The lid closes the flooded top of a pool-cleaning robot, opens by hand for emptying and carries the pump's outlet; 40,000 a year stand in sun and chlorinated water. Measured from the floor under the robot's middle (x forward, z up), the shell's rim spans x −160 to 137 and y −119 to 91, at z = 206 + 0.125x up to x 82 and level at 229 from x 100, with both bends rounded to 28 mm; 4 mm hinge pins lie at x −167, z 185, beside shell lugs at y −64.5 and 54.5. Below it are a basket rim (x −137 to 8, y −88 to 79, z 228) with a 5 mm sponge seal to be squeezed 1.5, a foam float with holes at (40, −79) and (90, −79), and a jet spout whose plate tops out at z 256, with screws at (85, ±44), its 75° jet crossing z 276 at (100, −2) and its plate pushing up with 40 N. A latch 86 mm wide, which hooks into the shell at z 203, is welded to the lid's front by two ribs, 76 mm long, at z 248 and 258.

The lid lives in the sun, so it is ASA, injection moulded with 2.5 mm walls. Its sides lean in by 4° or more, so it leaves a mould parted along the seam; only the hinge's holes, which lie across its way out, need side cores. An arched hood, 48 mm wide, rises at 31° over the outlet; its mouth and a cut in the sill below leave the steep jet free.

Inside, a collar 1.6 mm thick ends at z 256 and backs the spout's plate all round, so the 40 N does not hang on two screw bosses alone. A second rib follows the basket's rim and ends at z 231.5: the 5 mm seal on it is then pressed by 1.5 mm. Two drafted pegs, 3.6 mm at their tips, grip the float.

Two knuckles, 9 mm wide, turn on the pins in 4.3 mm holes. Four 4 mm vents let out air that would otherwise stay under the crown and lift the robot.

The model, in build123d:

```python
"""Lid."""

import math
from functools import cache
from itertools import accumulate
from build123d import *

SIDES = (-1, 1)  # near, far
WALL = 2.5  # of most mouldings
DRAFT = 1  # degrees
FIT_DRAFT = 0.6  # on ribs, bosses, pegs and screw holes
SLOPE, FIT_SLOPE = math.tan(math.radians(DRAFT)), math.tan(math.radians(FIT_DRAFT))
PLAY = 0.3
CORNER_R = 1.2
SMALL_R = 0.7  # inside corners where another piece stands close, or a glossy face behind would sink
VENT_D = 4  # holes that let air out, or the last of the water
PILOT_D = 2.8
BOSS_D = 7.4
SHELL_FRONT, SHELL_REAR = 137, -160
SHELL_NEAR, SHELL_FAR = -119, 91
NEAR_CORNER_Y, NEAR_CORNER_R, FAR_CORNER_R = -103, 21, 20
DECK_Z = 112  # the shell stands on the chassis here
SEAM_Z, SEAM_SLOPE = 206, 0.125  # at x = 0
SEAM_STEP, SEAM_FRONT_Z = (82, 100), 229  # between these x the seam steps up to its level at the front
SEAM_BLEND = 28
NOTCH_X, NOTCH_Y = 131, 46  # the front's recess, which takes the latch
LID_LEAN, LID_REAR_LEAN = 4, 15  # degrees
LID_STEP, SHOULDER_R = 0.6, 12
LID_CRESCENT = (-72, 80, 239, 254, 8, 3)
CROWN_X, CROWN_Z = 65, 277  # highest point
CROWN_ALONG, CROWN_ACROSS = 700, 2200  # radii
CROWN_TWIST = 6000  # the rear falls away toward the far side
NOZZLE_X, NOZZLE_Z, NOZZLE_W = 89, 306, 48  # top of the mouth
NOZZLE_ANGLE, MOUTH_LEAN = 31, 32  # degrees
NOZZLE_YAW = -12  # no axis steers: the skew jet and the floating handle turn the robot on the walls
NOZZLE_BLEND = 4
LID_RIB, LID_VENTS = 1.6, [(1, 44), (1, 56), (54, 47), (66, 47)]  # two vents over the basket, two beside the duct
LATCH_TOP = 261
LATCH_BOTTOM = 175
LATCH_RIB_Y = 38
CATCH_Z = 203
CATCH_DEPTH = 2.6
HINGE_X, HINGE_Y = -167, (-55, 45)
HINGE_Z = SEAM_Z + SEAM_SLOPE * HINGE_X
KNUCKLE_D, KNUCKLE_WIDTH = 9, 9
HINGE_PIN = (4, 20)
LID_PIN_D = HINGE_PIN[0] + PLAY
PUMP_X = 50
GUIDE_TOP_D = 69
GUIDE_REACH = 35
GUIDE_TOP = 250
JET_ANGLE, JET_AHEAD = 75, 18.5  # degrees over level; its axis from the top of the mouth
JET_SECTION = (31, 42)
JET_TOP = 272.5
JET_SCREW_Y = 44
SPONGE, SQUEEZE = 5, 1.5  # the soft seals on the flow guide and on the basket, and how far the lid presses them
JET_PLATE_Z = GUIDE_TOP - SQUEEZE + SPONGE
JET_SCREWS = [(PUMP_X + GUIDE_REACH, way * JET_SCREW_Y) for way in SIDES]
BASKET = (-137, 8, -88, 79)  # x and y at the rim
BASKET_TOP = 228
BASKET_WALL, BASKET_CORNER_R = 2.2, 6
FLOAT_Z = (190, 256)
FLOAT_PEGS = [(40, -79), (90, -79)]
FLOAT_PEG_D = 3.6


def turned(*profile):
    """A solid of revolution about Z, from (radius, z) corners."""
    with BuildPart() as solid:
        with BuildSketch(Plane.XZ):
            Polygon(*profile, align=None)
        revolve(axis=Axis.Z)
    return solid.part


def peg(d, start, end, slope=SLOPE):
    """A drafted post or core pin along Z, of diameter d at its small end."""
    return turned((0, start), (d / 2 + slope * abs(end - start), start), (d / 2, end), (0, end))


def rod(d, start, end):
    return peg(d, start, end, 0)


def pilot(mouth, floor):
    """A drafted hole along Z, in which a screw forms its thread."""
    return peg(PILOT_D - 2 * FIT_SLOPE * abs(floor - mouth), mouth, floor, FIT_SLOPE)


def block(x0, x1, y0, y1, start, end, radius=0, slope=SLOPE):
    """A drafted block along Z with these sizes at start; it narrows toward end, or widens if the slope is negative."""
    with BuildPart() as solid:
        for z, less in ((start, 0), (end, slope * abs(end - start))):
            with BuildSketch(Plane.XY.offset(z)):
                with Locations(((x0 + x1) / 2, (y0 + y1) / 2)):
                    if radius:
                        RectangleRounded(abs(x1 - x0) - 2 * less, abs(y1 - y0) - 2 * less, radius - less)
                    else:
                        Rectangle(abs(x1 - x0) - 2 * less, abs(y1 - y0) - 2 * less)
        loft(ruled=True)
    return solid.part


def slab(corners, y0, y1):
    """An outline of (x, z) corners, drawn across from y0 to y1."""
    with BuildPart() as solid:
        with BuildSketch(Plane.XZ.offset(-y0)):
            Polygon(*corners, align=None)
        extrude(amount=abs(y1 - y0), dir=(0, y1 - y0, 0))
    return solid.part


def across(x, z, side, y=0, turn=0):
    """A place whose Z points outward on the far (1) or near (-1) side; turn is measured from forward toward up."""
    return Plane((x, side * y, z), (math.cos(math.radians(turn)), 0, math.sin(math.radians(turn))), (0, side, 0)).location


def inside_corners(part, edges=None):
    """The edges, among these or among all, along which two faces of the part meet in a sharp hollow."""
    sides = {}
    for face in part.faces():
        for edge in face.edges():
            sides.setdefault(edge, []).append((face, edge))

    def hollow(edge):
        (first, along), (second, _) = sides[edge][0], sides[edge][-1]
        return first.normal_at(edge @ 0.5).cross(second.normal_at(edge @ 0.5)).dot(along % 0.5) < -0.4

    return (part.edges() if edges is None else edges).filter_by(hollow)


@cache
def plan():
    """Points round the plan, each with its inward normal, from the rear end of the far wall to its front end."""
    with BuildSketch() as outline:
        with BuildLine():
            Polyline((SHELL_FRONT, NEAR_CORNER_Y), (SHELL_FRONT, SHELL_FAR), (SHELL_REAR, SHELL_FAR), (SHELL_REAR, NEAR_CORNER_Y))
            ThreePointArc((SHELL_REAR, NEAR_CORNER_Y), ((SHELL_FRONT + SHELL_REAR) / 2, SHELL_NEAR), (SHELL_FRONT, NEAR_CORNER_Y))
        make_face()
        fillet(outline.vertices().group_by(Axis.Y)[0], NEAR_CORNER_R)
        fillet(outline.vertices().group_by(Axis.Y)[-1], FAR_CORNER_R)
    spots = {}
    for edge in outline.edges().sort_by(Axis.Y)[:-1]:
        count = max(4, round(edge.length / 14))
        for k in range(count + 1):
            point, way = edge @ (k / count), edge % (k / count)
            normal = Vector(-way.Y, way.X)
            spots[round(point.X, 2), round(point.Y, 2)] = point, normal if normal.dot(point) < 0 else -normal
    return sorted(spots.values(), key=lambda spot: math.atan2(-spot[0].X, spot[0].Y) % math.tau)


def ring(place, arched=False, smooth=False):
    """A closed wire through place(point, inward normal); its far side is straight, or arches with the lid's crown.
    A smooth one runs into that side without a kink, so that a fillet can follow it."""
    points = [place(*spot) for spot in plan()]
    run = [0, *accumulate((b[0] - a[0]).length for a, b in zip(plan(), plan()[1:]))]
    (rear, _), (front, inward), shares = plan()[0], plan()[-1], [k / 12 for k in range(13)]
    arch = [place(front + (rear - front) * share, inward) for share in shares]
    tangents = [(points[0] - points[-1]).normalized()] * 2 if smooth else None
    return Wire([Edge.make_spline(points, tangents, parameters=run, scale=not smooth),
                 Edge.make_spline(arch, parameters=shares) if arched else Edge.make_line(points[-1], points[0])])


def seam_z(x):
    return SEAM_Z + SEAM_SLOPE * x


def below_seam():
    """All that lies under the seam between shell and lid."""
    (rise, level), far = SEAM_STEP, 300
    with BuildPart() as solid:
        with BuildSketch(Plane.XZ) as side:
            Polygon((-far, 0), (far, 0), (far, SEAM_FRONT_Z), (level, SEAM_FRONT_Z), (rise, seam_z(rise)), (-far, seam_z(-far)), align=None)
            fillet(side.vertices().filter_by(lambda v: abs(v.X) < far), SEAM_BLEND)
        extrude(amount=far, both=True)
    return solid.part


def crescent(sizes, point):
    """For a point of the plan: the height of the crescent's tips' line, its own height and its depth there."""
    start, end, z0, z1, height, depth = sizes
    share = (point.X - start) / (end - start)
    full = math.sin(math.pi * share) ** 1.3 if 0 < share < 1 and point.Y < 0 else 0
    return z0 + (z1 - z0) * share, height * full, depth * full


@cache
def notch(wall):
    """The recess down the front: it leans back from the seam, upward and downward, and has a step for the latch."""
    x, far, lean = NOTCH_X - wall, SHELL_FRONT + 30, math.tan(math.radians(LID_LEAN))
    rows = ((DECK_Z - 10, x - 11, 2.7), (LATCH_BOTTOM - 6, x - CATCH_DEPTH - 1.2, 1.3), (CATCH_Z + wall - 0.1, x - CATCH_DEPTH - 0.5, 0.6),
            (CATCH_Z + wall, x - 0.5, 0.55),
            (SEAM_FRONT_Z, x, 0), (CROWN_Z + 10, x - lean * (CROWN_Z + 10 - SEAM_FRONT_Z), 1.2))
    with BuildPart() as recess:
        for z, floor, wider in rows:
            half = NOTCH_Y + wider + 0.6 * wall
            with BuildSketch(Plane.XY.offset(z)) as row:
                Polygon((floor, -half), (far, -half - (far - floor) / 2), (far, half + (far - floor) / 2), (floor, half), align=None)
                if not wall:
                    fillet(row.vertices().group_by(Axis.X)[0], CORNER_R)
        loft(ruled=True)
    return recess.part


def crown_z(x, y):
    fall = (x - CROWN_X) ** 2 / (2 * CROWN_ALONG) + y ** 2 / (2 * CROWN_ACROSS)
    return CROWN_Z - fall + (y - NEAR_CORNER_Y) * (x - NOZZLE_X) / CROWN_TWIST


def nozzle_plane(rise):
    """A plane through the top of the mouth that faces the way the nozzle points, so many degrees upward."""
    return Plane(Pos(NOZZLE_X, 0, NOZZLE_Z) * Rot(0, 0, NOZZLE_YAW) * Rot(0, 90 - rise, 0) * Rot(0, 0, 90))


def nozzle(wall):
    """The hood over the outlet: an arch that rises forward out of the lid."""
    radius, flare = NOZZLE_W / 2 - wall, 3
    with BuildPart() as hood:
        with BuildSketch(nozzle_plane(NOZZLE_ANGLE).offset(10)):
            with BuildLine():
                x, y = radius * math.cos(math.radians(flare)), radius * math.sin(math.radians(flare)) - NOZZLE_W / 2
                foot = x + NOZZLE_W * math.tan(math.radians(flare))
                ThreePointArc((x, y), (0, -wall), (-x, y))
                Polyline((-x, y), (-foot, y - NOZZLE_W), (foot, y - NOZZLE_W), (x, y))
            make_face()
        extrude(amount=-130)
        split(bisect_by=nozzle_plane(MOUTH_LEAN), keep=Keep.BOTTOM)
        split(bisect_by=Plane.XY.offset(CROWN_Z - 12 - wall), keep=Keep.TOP)
    return hood.part


@cache
def lid_body(wall=0):
    """The lid without its nozzle as one solid, down to under the seam; with a wall, the room inside it."""
    radius, middle = SHOULDER_R - wall, Vector(0, (SHELL_NEAR + SHELL_FAR) / 2)

    def at(point, inward, z, more=0):
        rise, lean = z - seam_z(point.X), math.tan(math.radians(LID_LEAN))
        rake = (math.tan(math.radians(LID_REAR_LEAN)) - lean) * (min(point.X, 0) / SHELL_REAR) ** 2
        return point + inward * (wall + more + LID_STEP + lean * rise) + Vector(rake * rise, 0, z)

    def skirt(point, inward):
        return at(point, inward, seam_z(SHELL_REAR) - 4 - wall)

    def under(point, inward):
        z, height, depth = crescent(LID_CRESCENT, point)
        return at(point, inward, min(z, crown_z(point.X, point.Y) - 19) - height - 1 - wall / 5)

    def over(point, inward):
        z, height, depth = crescent(LID_CRESCENT, point)
        return at(point, inward, min(z, crown_z(point.X, point.Y) - 19) - wall / 5, depth)

    def shoulder(angle, share=1):
        def place(point, inward):
            edge = at(point, inward, crown_z(point.X, point.Y) - SHOULDER_R, crescent(LID_CRESCENT, point)[2])
            edge += inward * radius * (1 - math.cos(math.radians(angle)))
            x, y = middle.X + (edge.X - middle.X) * share, middle.Y + (edge.Y - middle.Y) * share
            if share < 0.1:  # the flat at the middle of the top
                z = crown_z(middle.X, middle.Y)
                slope_x, slope_y = crown_z(middle.X + 1, middle.Y) - z, crown_z(middle.X, middle.Y + 1) - z
                return Vector(x, y, z - wall - 0.1 + (x - middle.X) * slope_x + (y - middle.Y) * slope_y)
            return Vector(x, y, crown_z(x, y) - wall - radius * (1 - math.sin(math.radians(angle))))
        return ring(place, True)

    sides = [*[ring(place, True) for place in (skirt, under, over)], shoulder(LID_LEAN)]
    edge = [shoulder(angle) for angle in (LID_LEAN, 25, 47, 68, 90)]
    top = [shoulder(90, share) for share in (1, 0.77, 0.54, 0.31, 0.08)]
    skin = [Face(sides[0]), *Shell.make_loft(sides, ruled=True).faces(), *Shell.make_loft(edge).faces(), *Shell.make_loft(top).faces(),
            Face(top[-1])]
    with BuildPart() as body:
        add(Solid(Shell(skin)).fix())
        add(notch(wall), mode=Mode.SUBTRACT)
    return body.part


def knuckle(y, way, bore):
    """A hinge knuckle at y with its web to the rear wall: under the seam on the shell (-1), over it on the lid (1)."""
    radius, half = KNUCKLE_D / 2, KNUCKLE_WIDTH / 2
    wall_x = SHELL_REAR + 2 if way < 0 else SHELL_REAR + 1.8
    top = (wall_x + (2.2 if way > 0 else 0), seam_z(wall_x) + way * 8)
    with BuildPart() as lug:
        with Locations(across(HINGE_X, HINGE_Z, 1, y)):
            add(rod(KNUCKLE_D, -half, half))
        for offset_y in (-half + 1.5, half - 1.5):
            web = [(HINGE_X, HINGE_Z), (wall_x, seam_z(wall_x)), top, (HINGE_X, HINGE_Z + way * (radius - 0.2))]
            add(slab(web, y + offset_y - 1.3, y + offset_y + 1.3))
        with Locations(across(HINGE_X, HINGE_Z, 1, y)):
            add(rod(bore, -half - 1, half + 1), mode=Mode.SUBTRACT)
    return lug.part


def duct(*rows):
    """The pump's duct through rows of (z, diameter, reach toward the nozzle)."""
    with BuildPart() as solid:
        for z, d, reach in rows:
            with BuildSketch(Plane.XY.offset(z)):
                with Locations((PUMP_X + reach / 2, 0)):
                    SlotCenterToCenter(reach, d)
        loft(ruled=True)
    return solid.part


def basket_ring(inner, outer, start, end, slope=0):
    """A ring over the basket's rim, between two distances from the middle of its wall."""
    x0, x1, y0, y1 = BASKET
    with BuildPart() as solid:
        for grow, lean, mode in ((outer, -slope, Mode.ADD), (inner, slope, Mode.SUBTRACT)):
            less = BASKET_WALL / 2 - grow
            add(block(x0 + less, x1 - less, y0 + less, y1 - less, start, end, BASKET_CORNER_R - less, lean), mode=mode)
    return solid.part


def jet_place():
    """On the jet's axis, with Z along the jet and X ahead."""
    return nozzle_plane(JET_ANGLE).location * Rot(0, 0, -90) * Pos(JET_AHEAD, 0)


def jet_at(z):
    """The level place where the jet's axis passes this height, with X ahead."""
    axis = Plane(jet_place())
    return Pos(axis.origin + axis.z_dir * ((z - axis.origin.Z) / axis.z_dir.Z)) * Rot(0, 0, NOZZLE_YAW)


def latch_face(z):
    """x of the latch's inner face."""
    return NOTCH_X + 2.5 - max(z - SEAM_FRONT_Z, 0) * math.tan(math.radians(LID_LEAN))


low, high, (along, wide) = JET_PLATE_Z + WALL, CROWN_Z + 1, JET_SECTION
with BuildPart() as ribs:
    grow = 2 * FIT_SLOPE * (high - low)
    collar = GUIDE_TOP_D + 2 * LID_RIB  # it carries the jet spout
    add(duct((low, collar, GUIDE_REACH), (high, collar + grow, GUIDE_REACH)))
    for x, y in JET_SCREWS:
        add([Pos(x, y) * peg(BOSS_D - 0.8, high, low, FIT_SLOPE), block(x - 0.8, x + 0.8, y / 2, y, high, low + 1, slope=FIT_SLOPE)])
    add(duct((low, GUIDE_TOP_D, GUIDE_REACH), (high, GUIDE_TOP_D - grow, GUIDE_REACH)), mode=Mode.SUBTRACT)
    add(basket_ring(-LID_RIB / 2, LID_RIB / 2, BASKET_TOP - SQUEEZE + SPONGE, high, FIT_SLOPE))  # it carries the basket's seal
    with Locations(*FLOAT_PEGS):
        add(peg(FLOAT_PEG_D, high, FLOAT_Z[1] - 22, FIT_SLOPE))
    add(lid_body(WALL / 2), mode=Mode.INTERSECT)
with BuildPart() as lid:
    add(lid_body())
    add(nozzle(0))
    root = [edge for edge in lid.edges(Select.NEW) if nozzle_plane(MOUTH_LEAN).to_local_coords(edge @ 0.5).Z < -1]
    fillet(root, NOZZLE_BLEND)
    add([lid_body(WALL), below_seam()], mode=Mode.SUBTRACT)
    add(nozzle(WALL), mode=Mode.SUBTRACT)
    add(ribs.part)
    feet = inside_corners(lid.part).filter_by(lambda e: e.center().X < NOTCH_X - 8 and max((e @ 0).Z, (e @ 1).Z) < CROWN_Z - WALL)
    fillet(feet.sort_by(SortBy.LENGTH, reverse=True), SMALL_R)
    fillet(inside_corners(lid.part).sort_by(SortBy.LENGTH)[-1], CORNER_R)  # behind the latch's recess
    add([Pos(x, y) * pilot(low, JET_TOP) for x, y in JET_SCREWS], mode=Mode.SUBTRACT)
    half = along / 2 / math.sin(math.radians(JET_ANGLE)) + PLAY
    with Locations(jet_at(CROWN_Z - 1)):  # the sill gives way to the jet
        add(block(-half, half, -wide / 2 - PLAY, wide / 2 + PLAY, -5, 2, along / 2, 0), mode=Mode.SUBTRACT)
    with Locations(*LID_VENTS):
        add(rod(VENT_D, CROWN_Z - 14, high), mode=Mode.SUBTRACT)
    add([knuckle(y, 1, LID_PIN_D) for y in HINGE_Y])
    tongue = [(latch_face(z) + x, z) for x, z in ((-3.5, SEAM_FRONT_Z), (-1.2, SEAM_FRONT_Z), (-1.2, LATCH_TOP - 1), (-3.5, LATCH_TOP))]
    for way in SIDES:  # two tongues place the latch for its weld
        sides = block(0, SHELL_FRONT, way * (LATCH_RIB_Y - 0.1), way * (LATCH_RIB_Y + 1.7), SEAM_FRONT_Z, LATCH_TOP, slope=FIT_SLOPE)
        add(slab(tongue, -NOTCH_Y, NOTCH_Y) & sides)

result = lid.part
```
